One wheel is wanted for all four corners of a small tracked robot, driven at two of them and idling at the others. Its rubber track is smooth inside, between two rows of lugs 9.8 mm apart and 8.5 mm high, and the length of the loop calls for a running diameter of 57.7 mm. The drive is by friction. On a driven corner a hub enters the centre with a spigot of 7.95 mm diameter, 3 mm long, and two M4 screws 8 mm either side of the axis pass 0.28 N m. On an idling corner a flanged ball bearing, 8 mm in diameter and 3 mm wide, is pressed into each face, and the load reaches 50 N. Learners also fix parts to the wheel with M4 screws on an 8 mm grid from the axis. Yearly need: 80,000, for indoor use.

Cutting teeth on 80,000 wheels would be the main expense, so the whole face is extruded as a bar in 6063-T6: teeth, spokes and screw holes together. Slices of 9 mm leave 0.4 mm to the lugs on each side. Ninety grooves, 0.6 mm deep, let the smooth rubber bite.

Only the centre is machined. It is reamed to 7.99 mm, so that bearings press in while the hub's spigot still slides in with 0.04 mm, and a 0.2 mm chamfer leads both. The seat is masked when the wheel is anodised.

Four spokes each carry 4.3 mm holes at 8, 16 and 24 mm from the axis. On two of them the holes are open at one side through a 2.6 mm slit, too narrow for an M4 screw to leave. The slits run on to 4.6 mm from the line of the holes. If they ended at 3.3 mm, just past the spoke's edge, the rounded corner at the rim would narrow the outermost slit's mouth to 1.7 mm and leave a sharp lip. The roots of the spokes are rounded and keep about 1.8 mm of wall round the bearing seat. At stall each hub screw passes only 0.28 N m / 16 mm = 17.5 N.

The holes at 24 mm can't be used while the track is on. Its lugs reach in to 57.7 / 2 - 8.5 = 20.4 mm from the axis, only 0.4 mm from the wheel's faces, and would strike a screw head there. The learners' instructions must say so, and must keep whatever is fixed to the other holes within 20 mm of the axis.

The model, in FreeCAD:

```python
"""Pulley."""

import FreeCAD as App
import Part
from FreeCAD import Vector

GRID = 8
HOLE = 4.3
TEETH, PULLEY_D, PULLEY_W, RIM_BORE = 90, 57.7, 9, 52.4  # MXL, 2.032 pitch
TOOTH_DEPTH, GROOVE_FLOOR, GROOVE_MOUTH = 0.6, 0.7, 1.1
SPOKE_W, OPEN_SIDE, SLIT_W, WINDOW_R, ROOT_R = 7.4, 2.8, 2.6, 2, 2.8
SLIT_END = 4.6  # from the line of the holes, past the window's rounded corner at the rim
SEAT_D, SEAT_LEAD = 7.99, 0.2  # reamed 8 N7: the bearings are pressed in

ORIGIN, Z_AXIS = Vector(0, 0, 0), Vector(0, 0, 1)


def upright_edges(shape):
    """Edges that run from the bottom to the top of the pulley."""
    return [e for e in shape.Edges if abs(e.CenterOfMass.z - PULLEY_W / 2) < 0.01]


def pulley_section(bore):
    """Toothed rim and four spokes; the holes of two spokes are open at one side."""
    steps = [GRID, 2 * GRID, 3 * GRID]

    spokes = [Part.makeBox(SPOKE_W, PULLEY_D, PULLEY_W, Vector(-SPOKE_W / 2, -PULLEY_D / 2, 0))]
    open_spoke = Part.makeBox(
        PULLEY_D / 2, SPOKE_W / 2 + OPEN_SIDE, PULLEY_W, Vector(0, -SPOKE_W / 2, 0)
    )
    for angle in (0, 180):
        spokes.append(open_spoke.rotated(ORIGIN, Z_AXIS, angle))
    windows = Part.makeCylinder(RIM_BORE / 2, PULLEY_W).cut(spokes)
    corners = [
        e for e in upright_edges(windows)
        if e.CenterOfMass.x * e.CenterOfMass.y < 0 or abs(e.CenterOfMass.y) > GRID
    ]
    windows = windows.makeFillet(WINDOW_R, corners)
    corners = [
        e for e in upright_edges(windows)
        if e.CenterOfMass.x * e.CenterOfMass.y > 0 and abs(e.CenterOfMass.y) < GRID
    ]
    windows = windows.makeFillet(ROOT_R, corners)  # an even wall round the bearing seat

    # the flanks run on past the rim, so that the grooves are open
    outer = GROOVE_MOUTH - GROOVE_FLOOR / 2
    rim = PULLEY_D / 2
    profile = Part.makePolygon([
        Vector(rim - TOOTH_DEPTH, -GROOVE_FLOOR / 2, 0),
        Vector(rim + TOOTH_DEPTH, -outer, 0),
        Vector(rim + TOOTH_DEPTH, outer, 0),
        Vector(rim - TOOTH_DEPTH, GROOVE_FLOOR / 2, 0),
        Vector(rim - TOOTH_DEPTH, -GROOVE_FLOOR / 2, 0),
    ])
    groove = Part.Face(profile).extrude(Vector(0, 0, PULLEY_W))
    grooves = [groove.rotated(ORIGIN, Z_AXIS, i * 360 / TEETH) for i in range(TEETH)]

    holes = [
        Part.makeCylinder(HOLE / 2, PULLEY_W, Vector(px, py, 0))
        for x in steps
        for px, py in ((x, 0), (0, x), (-x, 0), (0, -x))
    ]
    slits = [
        Part.makeBox(SLIT_W, SLIT_END, PULLEY_W, Vector(x - SLIT_W / 2, 0, 0))
        .rotated(ORIGIN, Z_AXIS, angle)
        for angle in (0, 180)
        for x in steps
    ]

    return (
        Part.makeCylinder(PULLEY_D / 2, PULLEY_W)
        .cut(Part.makeCylinder(bore / 2, PULLEY_W))
        .cut(grooves)
        .cut(windows)
        .cut(holes)
        .cut(slits)
        .removeSplitter()
    )


pulley = pulley_section(SEAT_D)
seat_edges = [
    e for e in pulley.Edges
    if isinstance(e.Curve, Part.Circle) and abs(e.Curve.Radius - SEAT_D / 2) < 0.01
]
result = pulley.makeChamfer(SEAT_LEAD, seat_edges)
Part.show(result)
```
